- Lifts a grain sample by air from the foot of a sampling probe to a hose at its top.
- Air: 32 L/s. Aim for 20 m/s or more, to keep wheat rising.
- Datum: the probe's hinge, heights along the probe.
- Bottom: stands on a plastic foot at −2,073 mm. A spigot on the foot, cut to suit, centres it.
- Top: passes through a 10 mm stainless plate, +70 to +80 mm, which holds it.
- Hose: 38 mm bore, with a clamped cuff 45 mm long, 46 mm outside and 49 mm over its clip.
- A rotary actuator beside the pipe reaches up to +228 mm. Its body is 25.5 mm from the pipe's axis, and part of it 24 mm.
- In the casing, the nearest wall is 21.5 mm from the pipe's axis.
- Grain contact, damp; 60 a year.

The hose fits directly over a 38 mm tube, so no adapter is needed and the casing still leaves 2.5 mm beside it. A wall of 1.5 mm gives a 35 mm bore. Air then moves at 0.032 / 0.000962 = 33 m/s, above the 20 asked for.

The height of the top end comes from the cuff. With a radius of 24.5 mm over its clip it would strike the part of the actuator that lies 24 mm from the axis. Ending the pipe at +290 mm puts the cuff's lower edge at +245, 17 mm above the actuator. The length is 290 + 2,073 = 2,363 mm.

Bright 304 tube resists damp grain and needs no coating that could wear into the sample. It is cut to length. The program draws both ends square; their edges are broken by hand, 0.3 mm inside and out, so that it slips over the spigot and doesn't cut the hose. TIG welding holds it in the top plate; the lower end stays loose on its spigot.

CAD program (OpenSCAD, mm):

```openscad
// Suction pipe. z = 0 is its lower end, 2,073 mm below the probe's hinge; z runs up the pipe.

$fn = 96;

SAMPLE_D = 38;
SAMPLE_WALL = 1.5;
PROBE_L = 2200;
TIP_L = 95;
TIP_SPIGOT = 20;
PROBE_END = TIP_L - PROBE_L;
SUCTION_TOP = 290;
FOOT_T = 12;
TUBE_FOOT = PROBE_END + TIP_SPIGOT + FOOT_T;

d = SAMPLE_D;
wall = SAMPLE_WALL;
length = SUCTION_TOP - TUBE_FOOT;

module round_section(d, wall) {
    difference() {
        circle(d = d);
        circle(d = d - 2 * wall);
    }
}

linear_extrude(height = length)
    round_section(d, wall);
```
